An electret microphone, 6 mm across and 2.7 high, sits close to a loudspeaker in a small toy. Design what holds it, keeps the case's vibration off it, and seals it to its own sound holes. It goes into a round plastic pocket, 4 deep, 8.1 across at the mouth and 8.0 at the floor. The floor has a 4 mm hole in the middle for two thin wires from the microphone's back. When the case is closed, a flat-ended collar, 5.7 inside and 7.8 outside, comes down and stops 4.6 above the pocket's floor. The sound arrives through that collar. No adhesive: both fits have to hold by themselves, and assembly is by hand. Indoor use; 100,000 a year.

Holding, damping and sealing all ask for something soft, so one pressed silicone cup does the three jobs.

It is 5 mm high in a space of 4.6 mm. The collar therefore squeezes its rim by 0.4 mm and closes the path from the speaker. The rim's wall is 1.2 mm thick and lies under all but the innermost 0.1 mm of the collar's 1 mm edge.

The outside grows from 8.2 mm near the base to 8.3 mm at the mouth, about 0.2 mm over the pocket, and grips it. The lowest 0.5 mm tapers to 7.8 mm so that it starts by hand. The bore is 5.9 mm for a 6 mm microphone. A 1 mm floor keeps the capsule off the hard plastic, and a 4 mm hole in it matches the pocket's hole for the wires. The microphone's face ends 1.3 mm below the mouth, clear of the collar.

Both fits are light because they add up. Only 1.0 mm is left between the microphone and the pocket, and silicone changes shape, not volume. With an outside of 8.4 to 8.5 mm and a bore of 5.7 mm, the wall's section would be about 31 mm² and the room for it 22.5 mm², so once the sleeve was in the pocket its bore would close to about 5.1 mm. That is too tight to press a 6 mm microphone in by hand, and the surplus would bulge over its face. The wall is therefore 1.15 to 1.2 mm thick, with a section of about 26 mm². In the pocket its bore closes only to about 5.6 mm, which the microphone can open by hand. The wall is then squeezed by about 0.15 mm, and both fits still grip. The surplus, 3.5 mm² over the microphone's height of 2.7 mm, is about 9 mm³; it goes mostly up into the rim, which can also swell outwards above the pocket.

The model, in build123d:

```python
"""Microphone sleeve. ."""

from build123d import *

MIC_D = 6
SLEEVE_D = 8
SLEEVE_H = 5
SLEEVE_FLOOR = 1


def outline(points, radius=0, grow=0):
    with BuildSketch() as sketch:
        turn = sum(a[0] * b[1] - a[1] * b[0] for a, b in zip(points, [*points[1:], points[0]]))
        Polygon(*(points if turn > 0 else points[::-1]), align=None)
        if grow:
            offset(amount=grow, kind=Kind.INTERSECTION)
        if radius:
            fillet(sketch.vertices(), radius)
    return sketch.face()


def turned(points, axis=Axis.Z):
    """An outline in the plane XZ, revolved."""
    with BuildPart() as body:
        revolve(Plane.XZ * outline(points), axis)
    return body.part


with BuildPart() as sleeve:
    # The wall is only about 0.15 thicker than the room between microphone and pocket, as both fits squeeze it
    add(turned([(2, 0), (SLEEVE_D / 2 - 0.1, 0), (SLEEVE_D / 2 + 0.1, 0.5), (SLEEVE_D / 2 + 0.15, SLEEVE_H), (MIC_D / 2 - 0.05, SLEEVE_H), (MIC_D / 2 - 0.05, SLEEVE_FLOOR), (2, SLEEVE_FLOOR)]))

result = sleeve.part
```
